Between motor and reducer of a work table's tilt axis, this part joins both to a cast beam and keeps the reducer's grease in. Depths run from the reducer's mounting face toward the motor. The reducer has a 130 mm spigot 5 mm long, M6 screws (eight) on a 145 mm circle, and an O-ring of 95 mm bore on the spigot's end. The motor's face is at 22 mm; it has a 95 mm pilot and four M8 screws on 115 mm. A 30 mm input sleeve turns in a 30 × 47 × 7 mm seal. The beam offers a 190 mm bore, a seat at depth zero with eight M6 threads on 176 mm, and two opposite 12 mm holes at 11.5 mm for a grease gun, each midway between two of those threads. Peak torque is 500 N m; 40 a year.

Reducer, seal and motor must share one axis, so the flange is a turned disc, 189.85 mm across and 22 mm thick. C45 gives firm threads for the reducer's and motor's screws.

One face has the 130 mm recess, 5 mm deep, and behind it the seal's seat. The other has the 95 mm pilot bore, 4 mm deep. Eight M6 screws in clearance holes hold the flange to the beam: at 10 kN each, friction carries 8 × 10 × 0.15 × 0.088 = 1.06 kN m, twice the peak.

Two radial passages start at plugged M8 × 1 ports in the rim and turn up into the recess at radius 43 mm, inside the O-ring. One fills while the other vents. They leave 3 mm of metal to the motor's pilot bore. The motor's threads go right through, but open outside the O-ring, so no grease escapes there.

The model, in build123d:

```python
"""Tilt flange. The reducer's mounting face is at z = 0, and depths toward the motor run along -z."""

import math
from collections import namedtuple
from functools import cache
from build123d import *

PITCH = {3: 0.5, 4: 0.7, 5: 0.8, 6: 1, 8: 1.25, 10: 1.5, 12: 1.75, 16: 2}
TAP_DRILL = {3: 2.5, 4: 3.3, 5: 4.2, 6: 5, 8: 6.8, 10: 8.5, 12: 10.2, 16: 14}
CLEAR = {3: 3.4, 4: 4.5, 5: 5.5, 6: 6.6, 8: 9, 10: 11, 12: 13.5, 16: 17.5}
LEAD_IN = 0.5
PILOT_PLAY = 0.15
GREASE_PLUG = 8
GREASE_PITCH = 1
Servo = namedtuple("Servo", "square length flange pilot pcd hole shaft reach key plug")
MID_SERVO = Servo(108, 190, 10, 95, 115, 9, 19, 32, 6, 23)
Cyclo = namedtuple("Cyclo", "od flange body pcd screw out_d out_z out_pcd out_screw out_n")
MID_CYCLO = Cyclo(159, 24, 130, 145, 6, 118, 60, 86, 10, 6)
CYCLO_SPIGOT = 5
CASE_SCREWS = 8
GREASE_R, GREASE_Z, GREASE_ANGLES = 43, -11.5, (90, 270)  # two ports lead inside the reducer's O-ring: one fills, the other vents and drains
TILT_FLANGE_D, TILT_FLANGE_T, TILT_MOUNT_PCD = 190, 22, 176
TILT_SEAL = (30, 47, 7)
DOWN = (Align.CENTER, Align.CENTER, Align.MAX)
CUT = Mode.SUBTRACT


def polar(r, angle):
    return r * math.cos(math.radians(angle)), r * math.sin(math.radians(angle))


def at(x, y, z, axis="+z", turn=0):
    """A place whose own z points along the axis."""
    z_dir = Vector(*[(axis[1] == a) * (1 if axis[0] == "+" else -1) for a in "xyz"])
    return Plane((x, y, z), (0, 1, 0) if axis[1] == "x" else (1, 0, 0), z_dir).location * Rot(0, 0, turn)


def spots(points, z=0, axis="+z"):
    return [at(x, y, z, axis) for x, y in points]


def around(pcd, angles, z=0, axis="+z"):
    return spots([polar(pcd / 2, a) for a in angles], z, axis)


def ring(pcd, count, z=0, axis="+z", start=None):
    """A bolt circle; it begins half a step from x unless told otherwise."""
    return around(pcd, [(180 / count if start is None else start) + k * 360 / count for k in range(count)], z, axis)


def corner_wire(points, cut):
    """A closed outline; a third number rounds that corner, or chamfers it if cut."""
    corners = []
    for before, here, after in zip(points[-1:] + points[:-1], points, points[1:] + points[:1]):
        p, size = Vector(here[:2]), here[2] if len(here) > 2 else 0
        a, b = (Vector(before[:2]) - p).normalized(), (Vector(after[:2]) - p).normalized()
        half = math.radians(a.get_angle(b)) / 2
        back = size if cut or not size else size / math.tan(half)
        middle = p + (a + b).normalized() * (size / math.sin(half) - size) if size and not cut else None
        corners.append((p + a * back, middle, p + b * back))
    edges = []
    for (start, middle, end), (following, _, _) in zip(corners, corners[1:] + corners[:1]):
        if (end - start).length > 1e-6:
            edges.append(Edge.make_line(start, end) if middle is None else Edge.make_three_point_arc(start, middle, end))
        if (following - end).length > 1e-6:
            edges.append(Edge.make_line(end, following))
    return Wire(edges)


def shape(points, plane=Plane.XY, cut=False):
    """A sketch with rounded corners, facing the way its plane does."""
    face = Face(corner_wire(list(points), cut))
    return (face if face.normal_at().Z > 0 else -face).moved(plane.location if isinstance(plane, Plane) else plane)


def turned(points, place=Location(), mode=Mode.ADD, cut=True):
    """Revolves (radius, z, chamfer) about the place's z; with cut=False the third number is a radius."""
    revolve(shape(points, place * Plane.XZ.location, cut), Axis(place), mode=mode)


def drilled(places, d, depth):
    with Locations(*places):
        Cylinder(d / 2, depth, align=DOWN, mode=CUT)


def tapped(places, d, depth, blind=True):
    drilled(places, d, depth)
    if blind:
        drilled(places, TAP_DRILL[d], depth + 2.5 * PITCH[d])


def grease_port(place, depth):
    """A tapped hole for a plug, whose core goes on to the grease room."""
    drilled([place], GREASE_PLUG, min(GREASE_PLUG + 3, depth))
    drilled([place], GREASE_PLUG - GREASE_PITCH, depth)


def grease_ports(r):
    return [Rot(0, 0, a) * at(r, 0, GREASE_Z, "+x") for a in GREASE_ANGLES]


def motor_taps(servo, z, x=0, turn=0):
    return [Pos(x, 0, 0) * p for p in ring(servo.pcd, 4, z, "-z", start=45 + turn)]


def grease_ways(r):
    """From the rim to the reducer's recess."""
    for place in grease_ports(r):
        grease_port(place, r - GREASE_R + 3)
    drilled(around(2 * GREASE_R, GREASE_ANGLES, -CYCLO_SPIGOT), 5.5, -GREASE_Z - CYCLO_SPIGOT)


def flange_profile(cyclo, servo, seal, rim):
    """Reducer recess, seal seat and motor pilot, closed by the outer rim, which ends on the motor's face."""
    face, seal_z = rim[-1][1], -CYCLO_SPIGOT - seal[2]
    return [(servo.pilot / 2, face, LEAD_IN), (servo.pilot / 2, face + 4), (seal[1] / 2 - 4, face + 4), (seal[1] / 2 - 4, seal_z), (seal[1] / 2, seal_z),
            (seal[1] / 2, -CYCLO_SPIGOT, LEAD_IN), (cyclo.body / 2, -CYCLO_SPIGOT), (cyclo.body / 2, 0, LEAD_IN), *rim]


@cache
def make_tilt_flange():
    r = (TILT_FLANGE_D - PILOT_PLAY) / 2
    with BuildPart() as flange:
        turned(flange_profile(MID_CYCLO, MID_SERVO, TILT_SEAL, [(r, 0, 1), (r, -TILT_FLANGE_T, 1)]))
        drilled(ring(TILT_MOUNT_PCD, 8), CLEAR[6], TILT_FLANGE_T)
        tapped(ring(MID_CYCLO.pcd, CASE_SCREWS), 6, 13)
        tapped(motor_taps(MID_SERVO, -TILT_FLANGE_T), 8, TILT_FLANGE_T - CYCLO_SPIGOT, blind=False)
        grease_ways(r)
    return flange.part


result = make_tilt_flange()
```
